This part is the backbone of a folding hand trolley. Heights are from the wheel axle's centre.

- Axle: a 10 mm rod straight through both sides at 0.
- Platform: its forks straddle 16 mm uprights, 312 mm between centres, on 5 mm rivets at 121 mm. An 8 mm snap button in each upright, on a spring inside it, points inward at 77 mm.
- Handle: it pivots between the uprights on 5 mm rivets at 476 mm. Its legs come to rest against the back of the frame 138 mm either side of the middle, between 525 and 545 mm high.
- Latch: a hook 188 mm wide closes over a 16 mm round bar centred at 544 mm.

Tilting the loaded trolley bends each upright fore and aft with 25 N m at the platform rivets, and the latch pulls on the bar with 430 N. It is used in rain. We need 50,000 a year.

The hook, the forks and the inside springs all suit one round tube, so I bend the whole frame from a single length as an inverted U, with no welds. It is 16 by 1 mm S355. At the platform rivets the stress is 25,000 N mm/166 mm³ = 150 MPa, against a yield of 355.

The corners have a 48 mm radius, three diameters, which bends cleanly. That leaves 216 mm of straight top bar for the 188 mm hook. It also puts the corner's centre line 533 mm high where the handle's legs meet it.

All holes are drilled sideways. They lie near the neutral axis of the fore-and-aft bending and cost little strength. The 8.3 mm button holes pass the inner walls only, so the outer walls stay whole behind the springs. The tube runs on 14 mm below the axle. Powder coat keeps off the rain, and the holes have clearance for it.

The part in FreeCAD (millimetres):

```python
"""Frame."""

import math

import FreeCAD as App
import Part
from FreeCAD import Vector

PLAY = 0.2  # in rivet holes and plain bearings
SEAT_PLAY = 0.3  # in and round the tubes, before they are coated
TUBE_D, BEND_R = 16, 48
TUBE_WALL = 1
TUBE_BORE = TUBE_D - 2 * TUBE_WALL
RIVET_D = 5
RIVET_HOLE = RIVET_D + PLAY
BUTTON_D = 8
UPRIGHT_X, FRAME_TOP, FRAME_FOOT = 156, 544, -14
HANDLE_PIVOT, DECK_Z = 476, 102
FORK_Z = 19
BUTTON_Z = -25
AXLE_D = 10
AXLE_HOLE = AXLE_D + PLAY


def frame_path():
    bend_x, bend_z = UPRIGHT_X - BEND_R, FRAME_TOP - BEND_R
    mid = BEND_R * math.sqrt(0.5)
    left_foot = Vector(-UPRIGHT_X, 0, FRAME_FOOT)
    left_bend = Vector(-UPRIGHT_X, 0, bend_z)
    left_mid = Vector(-bend_x - mid, 0, bend_z + mid)
    top_left = Vector(-bend_x, 0, FRAME_TOP)
    top_right = Vector(bend_x, 0, FRAME_TOP)
    right_mid = Vector(bend_x + mid, 0, bend_z + mid)
    right_bend = Vector(UPRIGHT_X, 0, bend_z)
    right_foot = Vector(UPRIGHT_X, 0, FRAME_FOOT)
    return Part.Wire([
        Part.makeLine(left_foot, left_bend),
        Part.Arc(left_bend, left_mid, top_left).toShape(),
        Part.makeLine(top_left, top_right),
        Part.Arc(top_right, right_mid, right_bend).toShape(),
        Part.makeLine(right_bend, right_foot),
    ])


def sweep_circle(diameter):
    circle = Part.makeCircle(diameter / 2, Vector(-UPRIGHT_X, 0, FRAME_FOOT))
    return frame_path().makePipeShell([Part.Wire(circle)], True, False)


def cross_pin(diameter, z, reach):
    return Part.makeCylinder(
        diameter / 2, 2 * reach, Vector(-reach, 0, z), Vector(1, 0, 0)
    )


frame = sweep_circle(TUBE_D).cut(sweep_circle(TUBE_BORE))

holes = [
    cross_pin(AXLE_HOLE, 0, UPRIGHT_X + TUBE_D),
    cross_pin(RIVET_HOLE, DECK_Z + FORK_Z, UPRIGHT_X + TUBE_D),
    cross_pin(RIVET_HOLE, HANDLE_PIVOT, UPRIGHT_X + TUBE_D),
]
for hole in holes:
    frame = frame.cut(hole)

# For the snap buttons, in the inner walls
button_holes = cross_pin(BUTTON_D + SEAT_PLAY, DECK_Z + BUTTON_Z, UPRIGHT_X)
frame = frame.cut(button_holes)

result = frame
Part.show(result)
```
